This pedestal stays on the rocket and carries a satellite until release. Datum: the separation plane, on the axis, z up.

- Deck: six M6 bolts from below on a 54 mm circle.
- Folded antennas hang to z = -43; the deck must lie at most 5 mm below them.
- Release bolt: 12 mm shank, 24 x 2 mm collar, pulled to 7 kN from below. Its lock plate takes M3 screws at ±15.5 mm.
- Spring cup: 35 mm long, guided by a 42 mm band, rising 20 mm; kept in by a ring 56 mm across and 2.9 mm thick, with three M3 screws on a 48.5 mm circle.
- Two radial 4 mm pins at z = -20.9 hold the cup down.
- Three 4 mm dowels, 7 mm deep, on a 64 mm circle; two switch plungers land at 37 mm radius.
- Launch: 800 N along the axis, 600 N across at z = 112.5.
- Four a year.

Nearly every interface is round and on one axis, so I turn the support from 6061-T6 and add the holes afterwards. Hard anodising gives the cup a durable bore.

It is 46 mm high, which puts the deck 3 mm below the folded antennas. The 66 mm column has a 42.2 mm bore, 36 mm deep, for cup and spring. The remaining wall of 11.9 mm takes the deck's M6 threads, 12 mm deep. At the deck the moment is 600 x 0.1585 = 95 N m. The worst bolt carries 4 x 95/(6 x 0.054) + 800/6, about 1.3 kN.

An 80 mm head, 10 mm thick, gives the satellite a wide seat with room for dowels and plungers. The retaining ring sits in a 3 mm recess, 0.1 mm below the seat, so it never carries the joint. The bolt's collar sits in a 2 mm recess under the floor, with 8 mm of metal above it.

The part in CadQuery (millimetres):

```python
"""Launch support."""

import math
import cadquery as cq

THIRDS = (30, 150, 270)
TAP_DRILL = {2.5: 2.05, 3: 2.5, 4: 3.3, 5: 4.2, 6: 5, 8: 6.8}
PEDESTAL_D, PEDESTAL_T, COLUMN_D, SUPPORT_H = 80, 10, 66, 46  # the folded blades reach 43 down, and the launcher's deck holds them so
POT_BORE, POT_DEPTH, BOLT_HOLE = 42.2, 36, 12.2
LAUNCHER_PCD, LAUNCHER_TAP = 54, 12  # six M6 from under the deck, round a hole of 42 in it
RETAINER_D = 56
RETAINER_T = 3
RETAINER_PCD = 48.5
STROKE = 20
COCK_D = 4
COCK_L = 14
COCK_HOLE = 4.1
COCK_ANGLES = (135, 315)
DOWEL_IN = 7
DOWEL_PCD = 64
DOWEL_SEAT = 3.97
BOLT_COLLAR_T = 2
BOLT_SEAT_D = 25
KEEPER_R = 15.5
KEEPER_TAP = 6
FIT, LEAD_IN = 0.1, 0.5  # play of a pilot, and its chamfer


def polar(diameter, angles):
    return [(diameter / 2 * math.cos(math.radians(a)), diameter / 2 * math.sin(math.radians(a))) for a in angles]


def turned(*points):
    """Half a section through the z axis, as (diameter, z), turned about it."""
    return cq.Workplane("XZ").polyline([(d / 2, z) for d, z in points]).close().revolve(360, (0, 0, 0), (0, 1, 0))


def blind(diameter, depth):
    """A drilled hole down from z = 0, with its point."""
    return turned((0, 0), (0, -depth - 0.3 * diameter), (diameter, -depth), (diameter, 0))


def tapped(size, thread, drilled):
    """A blind thread at its major diameter, and the tap drill's hole beyond it."""
    return cq.Workplane("XY").circle(size / 2).extrude(-thread).union(blind(TAP_DRILL[size], drilled))


LAUNCHER_BOLTS = polar(LAUNCHER_PCD, range(0, 360, 60))
RETAINER_SCREWS = polar(RETAINER_PCD, [a + 60 for a in THIRDS])
RETAINER_TAP = 6.5
KEEPER_SCREWS = polar(2 * KEEPER_R, (90, 270))

c, foot = LEAD_IN, -SUPPORT_H
part = turned((BOLT_HOLE, foot + BOLT_COLLAR_T), (BOLT_SEAT_D, foot + BOLT_COLLAR_T), (BOLT_SEAT_D, foot), (COLUMN_D - 2 * c, foot), (COLUMN_D, foot + c),
              (COLUMN_D, -PEDESTAL_T), (PEDESTAL_D - 2 * c, -PEDESTAL_T), (PEDESTAL_D, c - PEDESTAL_T), (PEDESTAL_D, -c), (PEDESTAL_D - 2 * c, 0),
              (RETAINER_D + FIT + 2 * c, 0), (RETAINER_D + FIT, -c), (RETAINER_D + FIT, -RETAINER_T), (POT_BORE + 2 * c, -RETAINER_T),
              (POT_BORE, -RETAINER_T - c), (POT_BORE, -POT_DEPTH), (BOLT_HOLE, -POT_DEPTH))

for points, size, depth in ((LAUNCHER_BOLTS, 6, LAUNCHER_TAP), (KEEPER_SCREWS, 3, KEEPER_TAP)):
    hole = tapped(size, depth, depth + size / 2).rotate((0, 0, 0), (1, 0, 0), 180)
    for x, y in points:
        part = part.cut(hole.translate((x, y, foot)))

cock = (
    cq.Workplane("YZ", origin=(COLUMN_D / 2 - COCK_L, 0, FIT + COCK_D / 2 - RETAINER_T - STROKE))
    .circle(COCK_HOLE / 2)
    .extrude(COCK_L)
)
for a in COCK_ANGLES:
    part = part.cut(cock.rotate((0, 0, 0), (0, 0, 1), a))

dowel = blind(DOWEL_SEAT, DOWEL_IN + 1)
for x, y in polar(DOWEL_PCD, THIRDS):
    part = part.cut(dowel.translate((x, y, 0)))

screw = tapped(3, RETAINER_TAP, RETAINER_TAP + 1.5)
for x, y in RETAINER_SCREWS:
    part = part.cut(screw.translate((x, y, -RETAINER_T)))

result = part
```
